On each side of a robot's track beam, a support reaches forward to carry one bearing of the track's sprocket. Take y forward and z up, in the machine's frame: the beam ends at y 380, spans z 125 to 245, and has M8 threads at y 325 and 350, each at z 154, 178, 202 and 226, and 8 mm dowels at (368, 166) and (368, 234). The sprocket's axis is at (502, 194). There a bearing housing enters with a 71.95 mm pilot and four M8 screws on a 90 mm circle, at 0, 90, 180 and 270°. The two bearings of a sprocket must line up. The belt runs round the axis at a radius of 82 mm. At peak torque shaft and drive together push with up to 4.5 kN square to the axis, and the drive, which hangs on the inner support, twists that one about the sprocket's axis with 190 N m. The drive's chain runs 66 mm inboard of the inner support, so its pull also tilts that one out of its plane with 270 N m, at 45°: 190 N m bend it sideways and 190 N m twist it along its length. It's wet and muddy; 100 are needed a year.

The 4.5 kN lies in the plate's plane, so for the outer support a flat plate on edge is stiff enough: 15 mm of 6061-T6. At the beam's end it is 112 mm high. The moment there is at most 4,500 N × 122 mm + 190 N m = 739 N m, which gives 24 MPa.

The inner plate is also bent sideways. At 15 mm, 190 N m on 112 × 15² / 6 = 4,200 mm³ would add 45 MPa, and the twist 25 MPa of shear: together 81 MPa, a third of the alloy's yield. That would be strong enough, but not stiff enough. Over the 68 mm between the beam and the housing's flange the plate would bend by 0.34° and twist by 0.25°, 0.42° in all, and the 6206 ball bearing in the housing stands 0.17° at most. So the inner plate is 25 mm thick, with the extra 10 mm toward the drive, which brings the tilt down to 0.10° and the stress to about 35 MPa. The chain also bends the 30 mm steel shaft the other way, by 280 N m × 84 mm / 3EI = 0.05° at this bearing, which makes 0.15° in all, just inside what it stands. The inner housing's designer is asked for a flange 10 mm thinner and a pilot 10 mm longer, so that the bearing stays where it is, and the beam's designer for eight M8 × 40 screws at this plate in place of M8 × 30. The model below is the inner plate; the outer one differs only in its thickness, FORK_T.

The nose is a 56 mm radius round the axis. It leaves 20 mm of metal outside the 72 mm bore and 26 mm to the belt.

Alignment decides the process. The outline is cut by laser, at 25 mm by water jet, with stock left in the bore; then bore and dowel holes are finished in one set-up. The dowels, not the eight M8 screws in their 9 mm holes, place the plate, so two plates on one beam bring their bores into line.

The housing's screws thread straight into the plate, at least 15 mm thick. The plate has no handed features, so one outline serves both sides of both beams; only the thickness of the inner plates differs.

CAD program (CadQuery, mm):

```python
"""Front fork plate, the inner one. x is the machine's y and y is its z, from the same origin; z runs through the thickness."""

import cadquery as cq

CLEAR = {3: 3.4, 4: 4.5, 5: 5.5, 6: 6.6, 8: 9, 10: 11, 16: 18}
SPROCKET_Y = 502
SPROCKET_Z = 194
BEAM_LOW = 125
BEAM_TOP = 245
FORK_T, FORK_BORE, FORK_NOSE = 25, 72, 56  # the chain's pull tilts the inner plate; for the outer one FORK_T is 15
FORK_ZS = (154, 178, 202, 226)
FRONT_FORK_HOLES = [(y, z) for y in (325, 350) for z in FORK_ZS]
FORK_DOWELS = ((368, 166), (368, 234))  # through beam and both plates: they line up the sprocket's bearings
HOUSING_PCD = 90


nose = cq.Workplane("XY").center(SPROCKET_Y, SPROCKET_Z).circle(FORK_NOSE).extrude(FORK_T)

plate = (
    cq.Workplane("XY")
    .polyline([(300, BEAM_LOW + 8), (SPROCKET_Y, SPROCKET_Z - FORK_NOSE), (SPROCKET_Y, SPROCKET_Z + FORK_NOSE), (300, BEAM_TOP)])
    .close()
    .extrude(FORK_T)
    .edges("|Z and <X")
    .fillet(8)
    .union(nose)
)

plate = (
    plate.faces(">Z")
    .workplane(origin=(0, 0, FORK_T))
    .pushPoints(FRONT_FORK_HOLES)
    .hole(CLEAR[8])
    .pushPoints(FORK_DOWELS)
    .hole(8.02)
    .center(SPROCKET_Y, SPROCKET_Z)
    .hole(FORK_BORE)
    .polarArray(HOUSING_PCD / 2, 0, 360, 4)
    .hole(8)
)

result = plate
```
